- Foot of a height-adjustable pedestal under a computer room floor. It spreads the load on a concrete slab.
- A steel tube stands upright at its centre. The tube's foot is 28 mm across with a 21 mm bore, and bears on a ring from 22 to 25 mm diameter. It needs a flat, level seat.
- Inside the tube, a stud's end comes down to 1.5 mm above the tube's foot.
- Load: 22.5 kN straight down the tube.
- Held to the slab by adhesive, which needs an outline of at least 8,000 mm², or by M6 anchors. One anchor also takes an earth lead, so the plate must conduct.
- Tube and plate are joined first, then finished together in a liquid bath, which must drain from the tube.
- Dry indoor air.
- 400,000 a year.

At 400,000 a year a flat foot should come straight off a press, so this is 2 mm DC01 steel: blanked, embossed, pierced, and zinc plated with its tube. A 95 mm square gives an outline of about 8,990 mm².

Plain 2 mm sheet would flex around the tube, so a round boss, 76 mm across at its foot, rises 2 mm. Four curved beads within it sink back to slab level and give the boss support partway out. Walls at 35 degrees and rounded edges keep the forming shallow.

The centre stays down at slab level, with a 28.4 mm flat for the 28 mm tube foot. The load goes straight through: if this flat carried all 22.5 kN, the slab would see about 39 MPa.

An 8 mm centre hole drains the bath. Four more, on a 73 mm square outside the boss, clear M6 anchors.

The part in CadQuery (millimetres):

```python
"""Base plate."""

from math import radians, tan
import cadquery as cq

BASE_W, BASE_T, BASE_R = 95, 2, 6
ANCHOR_D, ANCHOR_PITCH = 8, 73  # clear M6 floor anchors, one of which takes the earth lead
BOSS_D, BOSS_H, BOSS_SLOPE, BOSS_FILLET = 76, 2, 35, 1
SEAT_D = 29  # the tube stands at slab level, inside the boss
BEADS, BEAD_R, BEAD_W, BEAD_ARC = 4, 24, 3.5, 46  # curved beads, sunk back to the slab
DRAIN_D = 8  # drains the plating bath


def bead_tool(foot, top, low, high):
    """One curved bead, centred on +x, with half widths low at its foot and high at its top."""
    arc = (
        cq.Workplane("XZ")
        .polyline([(BEAD_R - low, foot), (BEAD_R + low, foot), (BEAD_R + high, top), (BEAD_R - high, top)])
        .close()
        .revolve(BEAD_ARC, (0, 0, 0), (0, 1, 0))
        .rotate((0, 0, 0), (0, 0, 1), -BEAD_ARC / 2)
    )
    end = (
        cq.Workplane("XZ", origin=(BEAD_R, 0, 0))
        .polyline([(0, foot), (low, foot), (high, top), (0, top)])
        .close()
        .revolve(180, (0, 0, 0), (0, 1, 0))
        .rotate((0, 0, 0), (0, 0, 1), BEAD_ARC / 2)
    )
    return arc.union(end).union(end.mirror("XZ"))


def base_form(inset, width):
    """All that lies under the base plate's upper face (inset 0) or under its underside (inset BASE_T)."""
    run, shift = BOSS_H / tan(radians(BOSS_SLOPE)), inset * tan(radians(BOSS_SLOPE) / 2)
    foot, top = BASE_T - inset, BASE_T + BOSS_H - inset
    seat_r, boss_r = SEAT_D / 2 + shift, BOSS_D / 2 - shift
    boss = (
        cq.Workplane("XZ")
        .polyline([(seat_r, foot), (boss_r, foot), (boss_r - run, top), (seat_r + run, top)])
        .close()
        .revolve(360, (0, 0, 0), (0, 1, 0))
    )
    bead = bead_tool(foot, top, BEAD_W / 2 + shift, BEAD_W / 2 + shift + run)
    for angle in range(0, 360, 360 // BEADS):
        boss = boss.cut(bead.rotate((0, 0, 0), (0, 0, 1), angle))
    form = (
        cq.Workplane("XY", origin=(0, 0, foot - 10))
        .box(width, width, 10, centered=(True, True, False))
        .union(boss)
    )

    reach = BOSS_D / 2 + 1
    foot_edges = cq.selectors.BoxSelector((-reach, -reach, foot - 0.001), (reach, reach, foot + 0.001))
    form = form.edges(">Z").fillet(BOSS_FILLET + BASE_T - inset)
    return form.edges(foot_edges).fillet(BOSS_FILLET + inset)


upper, under = base_form(0, 2 * BASE_W), base_form(BASE_T, 2 * BASE_W)
base = (
    cq.Workplane("XY")
    .box(BASE_W, BASE_W, 4 * (BASE_T + BOSS_H))
    .edges("|Z")
    .fillet(BASE_R)
    .faces(">Z")
    .workplane(origin=(0, 0, 0))
    .hole(DRAIN_D)
    .faces(">Z")
    .workplane(origin=(0, 0, 0))
    .rarray(ANCHOR_PITCH, ANCHOR_PITCH, 2, 2)
    .hole(ANCHOR_D)
    .intersect(upper)
    .cut(under)
)

result = base
```
